A robot's locker door is a hollow aluminium panel, with a 1 mm inner sheet and a 1.5 mm outer one, 13.5 mm apart inside. Near its free edge a 2 mm thick steel striker is held by two M4 × 10 screws, 14 mm apart one above the other, and the thin sheet needs something behind it that takes their threads and survives 300 N from somebody who pulls at the shut door. The door's folded edge lies 14.5 mm to one side of the screws; 1,200 pieces a year.

One millimetre of sheet can't hold an M4 thread, and the hollow panel would dent where the striker pulls. A solid block that fills the 13.5 mm between the sheets solves both: it takes the threads and ties the two sheets together.

After striker and sheet, 7 mm of each screw are left to engage, which is ample in 6061-T6. The faces are 20 × 40 mm. Bonded to either sheet, that is 800 mm², so 300 N makes about 0.4 MPa in the adhesive on average, and about 1.5 MPa at the end beside the striker's hook. Half the width is 10 mm, so the block keeps 4.5 mm from the door's folded edge.

Both holes go right through, which makes tapping simple, and they lie 7 mm either side of the middle, so the block can't be fitted upside down. It is sawn from flat bar, drilled, tapped and tumbled.

The model, in build123d:

```python
"""Striker block."""

from build123d import *

DOOR_T = 16
DOOR_SHEET = 1.5
SKIN_SHEET = 1


def block(x0, x1, y0, y1, z0, z1):
    return Solid.make_box(abs(x1 - x0), abs(y1 - y0), abs(z1 - z0), Plane((min(x0, x1), min(y0, y1), min(z0, z1))))


def facing(origin, way, x_dir=None):
    """A place whose z points along way; its x is up unless way is upright."""
    return Plane(origin, x_dir=x_dir or ((1, 0, 0) if abs(way[2]) > 0.9 else (0, 0, 1)), z_dir=way).location


def holes(d, depth, places=(Location(),)):
    with Locations(*places):
        Cylinder(d / 2, depth, align=(Align.CENTER, Align.CENTER, Align.MAX), mode=Mode.SUBTRACT)


STRIKER_SCREWS = (-13, -27)

with BuildPart() as part:
    add(block(SKIN_SHEET - DOOR_T / 2, DOOR_T / 2 - DOOR_SHEET, -10, 10, -20, 20))
    holes(4, DOOR_T, [facing((DOOR_T / 2, 0, z - sum(STRIKER_SCREWS) / 2), (1, 0, 0)) for z in STRIKER_SCREWS])

result = part.part
```
